In a small unmanned boat the deck is lowered blind on a 3 mm ABS bulkhead and sealed to its edge. That edge alone gives the sealant little to hold, and nobody sees the joint close. This part makes it wider. One a boat, 150 a year.
- It goes on the bulkhead's flat after face, flush with its upper edge. That edge runs through (half width, height from ground): 251.5, 144.3; 216, 144.3; 187.5, 155; 123, 219.3; 116, 219.3; 88, 245.3, then level across.
- The deck's inside lies 1 mm above the edge, and that gap must survive the deck's weight.
- The bulkhead has half-round notches of 9 mm in its top edge, 74 mm either side of the centre. They must stay open.
- The seam is filleted afterwards by hand from the after side.
- Water may stand against the seam if one room floods.

A strip that follows the bulkhead's upper edge does the job, cut in one piece from 10 mm ABS sheet. One piece keeps every corner of the stepped edge in line, and ABS welds to ABS with solvent.

With the 3 mm bulkhead the land becomes 13 mm wide. A bead so wide still seals where part of it fails to touch, and there is a ledge to fillet against.

The strip is 10 mm deep, 9 under the side decks, which leaves the bulkhead's face free below it. It ends just below the side decks, since the hull's own sides are open to the hand before the deck goes on.

The two notches are repeated through the full thickness. So are low pips of 0.9 mm, two on top and two at the ends, so that the deck rests on plastic and the sealant keeps its thickness.

The part in CadQuery (millimetres):

```python
"""Bulkhead flange. Widens the fore bulkhead's upper edge to a land of 13. The deck is lowered into a bead on it, and the seam is then filleted through the hatch.
Lies flat: x runs to port from the centre line, y up from the ground, and z through the thickness."""

import cadquery as cq

SIDES = (1, -1)  # port, starboard
BOND = 0.1  # glue line
BEAD = 1  # bond line of polyurethane adhesive sealant, where the sizes of two formed shells add up
DECK_WALL = 2.7
HULL_WALL = 3.0
Z_DECK = 148
Z_SEAM = 223
Z_COAMING = 249
Z_BOTTOM = 12
Z_WING = 113
Z_KEEL, Z_PLATE = Z_BOTTOM + HULL_WALL + BOND, Z_WING + HULL_WALL + BOND  # what is bonded on the keel, and on the wings
Z_FRAME_TOP, Z_FRAME_STEP, Z_FRAME_SIDE = (z - DECK_WALL - BEAD for z in (Z_COAMING, Z_SEAM, Z_DECK))
FORE_FRAME = [(51, Z_KEEL), (58, 17), (63.5, 22), (85, 60), (116, Z_PLATE), (235, Z_PLATE), (239.5, 119), (251.5, Z_FRAME_SIDE), (216, Z_FRAME_SIDE), (187.5, 155),
              (123, Z_FRAME_STEP), (116, Z_FRAME_STEP), (88, Z_FRAME_TOP)]
FRAME_FLANGE_W, FRAME_FLANGE_T = 10, 10
PIP_W, PIPS = 24, [(s * x, z) for x, z in ((36, Z_FRAME_TOP), (236, Z_FRAME_SIDE)) for s in SIDES]  # low pips keep the bead from being squeezed out; filed to fit at a dry run
BREATHER_X, BREATHER_D = 74, 9
HANDLE_X = 239


def frame_outline(half):
    return cq.Workplane("XY").polyline(half + [(-x, z) for x, z in half[::-1]]).close()


def finish_top(outline):
    """An outline of the fore frame, with the pips and the two notches of its upper edge."""
    pips = cq.Workplane("XY").pushPoints(PIPS).rect(PIP_W, 2 * (BEAD - BOND)).extrude(FRAME_FLANGE_T)
    notches = (
        cq.Workplane("XY")
        .pushPoints([(side * BREATHER_X, Z_FRAME_TOP) for side in SIDES])
        .circle(BREATHER_D / 2)
        .extrude(FRAME_FLANGE_T)
    )
    return outline.extrude(FRAME_FLANGE_T).union(pips).cut(notches)


inside = frame_outline(FORE_FRAME).offset2D(-FRAME_FLANGE_W, "intersection").extrude(FRAME_FLANGE_T)
below = cq.Workplane("XY").box(4 * HANDLE_X, Z_FRAME_SIDE - FRAME_FLANGE_W + 1, FRAME_FLANGE_T, centered=(True, False, False))

result = finish_top(frame_outline(FORE_FRAME)).cut(inside).cut(below)
```
